A tiny indoor quadcopter needs this rotor, turning clockwise seen from above, to lift 3.4 g at 29,000 rpm and about 7 g at 41,000 rpm, on a motor rated at 0.15 mN m, with 0.3 mN m at its peak for full throttle. Heights start at the motor's front face: the 0.8 mm shaft ends at 4.4 mm, a 1.9 mm bearing tube stands up to 0.4 mm, and the housing's top lies at 0.9 mm with a 4 mm hole round the shaft. Equal rotors turn 31.8 mm away on two sides. Users push spares on by hand, and the motor bears no more than 45 N along its shaft. It hits walls and furniture; 400,000 are made a year.

Blades that hit furniture should bend, and they must be thin, so the propeller is injection moulded in PA6. It is 30 mm across, which leaves 1.8 mm between neighbouring tips.

The two blades are up to 4.4 mm wide and twist from 30° at the root to 12° at the tip. At 8.5 mm radius the angle is 18°, a pitch of 2π x 8.5 x tan 18° = 17 mm. The cambered section is 0.62 mm thick over most of the blade, with a 0.22 mm trailing edge.

The hub's foot sits 0.8 mm above the motor, clear of the bearing tube, and its stem clears the 4 mm hole by about 0.6 mm all round. The bore is 3.6 mm deep but grips over only its top 1.6 mm, at 0.78 mm or slightly less. Below that it opens to 0.9 mm. The short grip keeps the push within what the motor bears: an estimated 17 to 39 N, to be tested. That is for PA6 conditioned in moist air after moulding, as every propeller and spare must be: dry from the mould it is over twice as stiff, and the tightest bores could take about 80 N, which the motor does not bear.

The part in CadQuery (millimetres):

```python
"""Propeller A. Its heights are above the foot of its hub, which sits 0.8 mm above the motor's front face; BOARD_Z, MOTOR_Z and HUB_Z are above the floor."""

import math
import cadquery as cq

BOARD_Z = 10.6  # underside of the quadcopter's circuit board above the floor
WALL = 0.9  # the housing's floor under the motor, the thinnest ABS wall that the shop moulds
CUP_DEPTH = 4.9
MOTOR_L = 10
SHAFT_OUT = 4.4
MOTOR_END_PLAY = 0.3
MOTOR_Z = BOARD_Z - CUP_DEPTH + WALL + MOTOR_END_PLAY + MOTOR_L  # the motor's front face, which stops under the housing's top
PROP_D = 30
PROP_A = -1
HUB_Z, HUB_H, STEM_D, HEAD_D = 17.7, 5.3, 2.9, 3.3
BORE_D = 0.78  # round, and tight all round the shaft
GRIP_L, RELIEF_D = 1.6, 0.9  # it is tight only in the blades' plane and free below, so that a finger pushes it on without harm to the motor
BLADE_Z, BLADE_ARCH_R = 3.1, 11  # the arch gives 5% of camber at the widest
BLADE_T, TRAILING_T = 0.62, 0.22  # the thinnest nylon wall and edge that the shop moulds
BLADE_ROWS = (  # radius, width in plan, blade angle, share of the full thickness
    (1.0, 1.8, 30, 1.1), (2.5, 2.5, 30, 1.05), (4.5, 3.6, 26, 1), (6.5, 4.2, 22, 1), (8.5, 4.4, 18, 1), (10.5, 4.3, 16, 1),
    (12.2, 4.1, 14, 1), (13.5, 3.6, 13, 0.97), (14.3, 3.0, 12, 0.85), (14.8, 2.2, 12, 0.65), (PROP_D / 2, 1.4, 12, 0.45),
)


def blade_arch(radius, start, end, angle, hand):
    """The four poles of the blade's arched mean line, from y = start to y = end."""
    slope, third = hand * math.tan(math.radians(angle)), (end - start) / 3
    ends = [
        (cq.Vector(radius, y, BLADE_Z + y * slope - y * y / (2 * BLADE_ARCH_R)), cq.Vector(0, third, third * (slope - y / BLADE_ARCH_R)))
        for y in (start, end)
    ]
    return [ends[0][0], ends[0][0] + ends[0][1], ends[1][0] - ends[1][1], ends[1][0]]


def blade_section(radius, width, angle, share, hand):
    """A cambered aerofoil: a round nose on the high edge, thickest two fifths of the way back, and a fine trailing edge."""
    thick = share * BLADE_T
    nose, tail, lean = 0.4 * thick, TRAILING_T / 2, math.cos(math.radians(angle))
    mean = blade_arch(radius, hand * (width / 2 - nose), -hand * (width / 2 - tail), angle, hand)
    halves = (0.32 * thick, 0.63 * thick, 0.53 * thick, tail)
    upper, lower = ([pole + cq.Vector(0, 0, side * half / lean) for pole, half in zip(mean, halves)] for side in (1, -1))

    def rounded(end, inner, reach):
        beyond = [poles[end] + (poles[end] - poles[inner]).normalized() * (4 * reach / 3 / lean) for poles in (upper, lower)]
        return cq.Edge.makeBezier([upper[end], *beyond, lower[end]])

    return cq.Wire.assembleEdges([cq.Edge.makeBezier(upper), rounded(3, 2, tail), cq.Edge.makeBezier(lower), rounded(0, 1, nose)])


hand = PROP_A

hub = (
    cq.Workplane("XZ")
    .moveTo(0, 0.8)
    .lineTo(BORE_D / 2 + 0.2, 0)
    .lineTo(STEM_D / 2 - 0.05, 0)
    .lineTo(STEM_D / 2 - 0.02, BLADE_Z - 1.9)
    .spline([(HEAD_D / 2, BLADE_Z - 0.6)], tangents=[(0.03, BLADE_Z - 1.9), (0, 1)], includeCurrent=True)
    .lineTo(HEAD_D / 2, BLADE_Z + 0.4)
    .tangentArcPoint((0.5, HUB_H), relative=False)
    .lineTo(0, HUB_H)
    .close()
    .revolve(360, (0, 0), (0, 1))
)

depth = MOTOR_Z + SHAFT_OUT - HUB_Z
bore = (
    cq.Workplane("XZ")
    .polyline([
        (0, 0), (RELIEF_D / 2 + 0.02, 0), (RELIEF_D / 2, depth - GRIP_L - 0.3),
        (BORE_D / 2, depth - GRIP_L), (BORE_D / 2, depth), (0, depth),
    ])
    .close()
    .revolve(360, (0, 0), (0, 1))
)

blade = cq.Workplane(obj=cq.Solid.makeLoft([blade_section(*row, hand) for row in BLADE_ROWS]))

result = hub.cut(bore).union(blade).union(blade.rotate((0, 0, 0), (0, 0, 1), 180))
```
